- Right half of a field robot's deck. It reaches out over the tyres and carries one side of a removable spray unit.
- Datum: vehicle's middle, z from the ground; front is -y.
- Chassis side wall: outer face x = 200, top edge z = 429, M8 bolts at z = 414, y = ±106 and ±318.
- Spray unit: a 626 mm long rail rests at z = 438 between x = 266 and 308. M6 screws from below at x = 285, y = -363, -183, -3 and 177, and at x = 234, y = -290 and -70.
- Chassis and spray unit are both weldments; their screw lines may stray 2.5 mm across the vehicle.
- An upright plate of the spray unit has its rear face at y = -413. Tyre tops are at z = 380.
- Load: 1.95 kN down on the rail, bumps included.
- Other implements need two M8 fixings, at x = 268, y = 352 and 441.
- Wet, chemical splashes; low mass matters. 30 a year.

The rail's middle stands 83 mm out from the face of the wing's flange. Over the rail's 626 mm, 1.95 kN gives 162 N m on 1,669 mm³ of 4 mm sheet: 97 MPa, which 5052 aluminium carries with reserve. Steel would be stronger than needed and much heavier over 873 mm of length.

So it is one laser-cut sheet with a single bend. The deck is 115 mm wide, and a flange 38 mm deep lies flat on the wall behind four M8 bolts. The underside is 54 mm above the tyres. Anodising suits a surface that parts are slid across.

The spray unit's screws pass through slots, 12 mm long across the vehicle and 8 wide. An M6 screw can shift 3 mm either way there, which covers the 2.5 mm of weld scatter. The front end stops at y = -408, 5 mm short of the spray unit's upright plate. Two plain 9 mm holes at the rear serve other implements.

The part in build123d (millimetres):

```python
"""Right wing. Half of the deck: it is bolted to the outer wall and reaches out over the tyres."""

from build123d import *

X = Vector(1, 0, 0)
Z = Vector(0, 0, 1)
CLEAR = {3: 3.4, 4: 4.5, 5: 5.5, 6: 6.6, 8: 9, 10: 11}  # clearance holes
SIDE_X = 200
WING_T, WING_X, WING_Z, WING_FRONT, WING_REAR, WING_LOW, WING_BEND = 4, 315, 438, -408, 465, 400, 5
WING_BOLT_YS, WING_BOLT_Z = range(-318, 319, 212), 414
WING_SLOT_L, WING_SLOT_W = 12, 8  # they take up the width of the welded chassis and cradle
CRADLE_Y = -93
RAIL_SCREW_X = 285
RAIL_SCREW_YS = range(-270, 271, 180)
RISER_X = 268
BEARER_YS = (-270, -50)
BEARER_FOOT_X = 234
BEARER_SCREW_Y = -20


def at(x, y, z, way=Z, across=None):
    """A place whose z points along way."""
    return Location(Plane((x, y, z), x_dir=across, z_dir=way))


def folded(plane, points, t, r=None):
    """The section of a folded sheet. The points run along one face, the metal lies to their left, and r is the inside radius."""
    r = r or t
    points = [Vector(*p) for p in points]
    ways = [(b - a).normalized() for a, b in zip(points, points[1:])]
    lefts = [Z.cross(w) for w in ways]
    mitres = [lefts[0], *[(a + b) / (1 + a.dot(b)) for a, b in zip(lefts, lefts[1:])], lefts[-1]]
    other = [p + m * t for p, m in zip(points, mitres)]
    outside = [a.cross(b).Z > 0 for a, b in zip(ways, ways[1:])]
    with BuildSketch(plane) as section:
        with BuildLine():
            FilletPolyline(*points, radius=[r + t * o for o in outside])
            FilletPolyline(*other, radius=[r + t * (not o) for o in outside])
            Line(points[0], other[0])
            Line(points[-1], other[-1])
        make_face()
    return section.sketch


BEARER_SCREWS = [(BEARER_FOOT_X, y + BEARER_SCREW_Y) for y in BEARER_YS]

with BuildPart() as wing:
    extrude(folded(Plane.XZ.offset(-WING_REAR), [(WING_X, WING_Z), (SIDE_X, WING_Z), (SIDE_X, WING_LOW)], WING_T, WING_BEND), amount=WING_REAR - WING_FRONT)
    with Locations(*[at(SIDE_X, y, WING_BOLT_Z, X) for y in WING_BOLT_YS]):
        Hole(CLEAR[8] / 2, WING_T)
    with BuildSketch(Plane.XY.offset(WING_Z)):
        with Locations(*[(RAIL_SCREW_X, CRADLE_Y + y) for y in RAIL_SCREW_YS], *BEARER_SCREWS):
            SlotOverall(WING_SLOT_L, WING_SLOT_W)
    extrude(amount=-WING_T, mode=Mode.SUBTRACT)
    with Locations(*[(RISER_X, y, WING_Z) for y in (352, 441)]):
        Hole(CLEAR[8] / 2, WING_T)  # for other implements

result = wing.part
```
